Behind each Leyden jar a leaning 5 mm rod turns on the iron base until its ball touches a foil band. Design the pivot that carries the rod, lets it turn and stops it, so that the glass does not have to end the swing.

Datum: base top, on the pivot's axis. The base has a 5 mm reamed hole, 18 mm long. Below it come a curved washer working in a 0.9 mm gap and an M5 nut 2.5 mm thick. The rod starts vertical at 1.5 mm above the base; its ball is 76 mm up and 24.6 mm off the axis. A 4 mm pin stands 2.5 mm out of the base, 9.1 mm from the axis on the line to the jar. Rotation must stop when the rod's lean is 33.2° to either side of that line. The ball may be pushed with 10 N. The jar's seat begins 18.8 mm from the axis. The pivot also carries current. 600 a year.

The stop has to be accurate to the rod, so pivot and stop are one piece. It is turned from free-cutting brass, the lug is milled, and it is nickelled.

The lug is 6 mm wide and 9 mm long from the axis, on a collar 1.5 mm thick. Its side meets the pin when 5 mm, half the lug plus half the pin, equals 9.1 × sin 33.2°. The rod leans straight over the lug, so one pin ends the swing both ways. A 10 N push at the ball puts 10 × 24.6 / 7.7 = 32 N on the lug, which 3.5 mm fillets lead into the collar.

The journal is 4.96 mm across and 22 mm long, enough for bearing, washer and nut, with M5 on its last 5 mm. The plain part bears over 17 mm, so the 0.04 mm of play moves the ball only 0.04 × (76 + 8.5) / 17 = 0.2 mm to either side.

Above the collar, a socket 6.8 mm outside, with its rim 8 mm above the base, holds the rod in a 5.1 mm bore, 6.5 mm deep, with room for solder.

The model, in CadQuery:

```python
"""Switch pivot. The rod is soldered in its socket, leaning over the lug; its long journal runs in the base."""

import math

import cadquery as cq

RUN = 0.04
SOLDER = 0.1
LEVER_D = 5
COLLAR_D, COLLAR_T = 9.5, 1.5
SWITCH_TAIL = 22
SOCKET_D, SOCKET_L = 6.8, 8
LUG_R = 9
LUG_W = 6
LUG_FILLET = 3.5


def bore(d, depth, at):
    """A blind hole that runs along the plane's normal and ends in a drill point."""
    hole = cq.Workplane(at).circle(d / 2).extrude(depth)
    point = cq.Solid.makeCone(d / 2, 0, 0.18 * d, at.toWorldCoords((0, 0, depth)), at.zDir)
    return hole.union(cq.Workplane(obj=point))


lug_x = math.sqrt(LUG_R**2 - (LUG_W / 2) ** 2)
lug = (
    cq.Workplane("XY")
    .moveTo(0, -LUG_W / 2)
    .lineTo(lug_x, -LUG_W / 2)
    .threePointArc((LUG_R, 0), (lug_x, LUG_W / 2))
    .lineTo(0, LUG_W / 2)
    .close()
    .extrude(COLLAR_T)
)
collar = (
    cq.Workplane("XY")
    .circle(COLLAR_D / 2)
    .extrude(COLLAR_T)
    .union(lug)
    .edges("|Z")
    .edges("<X")
    .fillet(LUG_FILLET)
)

socket = cq.Workplane("XY").circle(SOCKET_D / 2).extrude(SOCKET_L)
journal = (
    cq.Workplane("XY")
    .circle((LEVER_D - RUN) / 2)
    .extrude(-SWITCH_TAIL)
    .faces("<Z")
    .edges()
    .chamfer(0.5)
)

pivot = (
    collar.union(socket)
    .union(journal)
    .cut(bore(LEVER_D + SOLDER, SOCKET_L - COLLAR_T, cq.Plane((0, 0, SOCKET_L), (1, 0, 0), (0, 0, -1))))
)

result = pivot
```
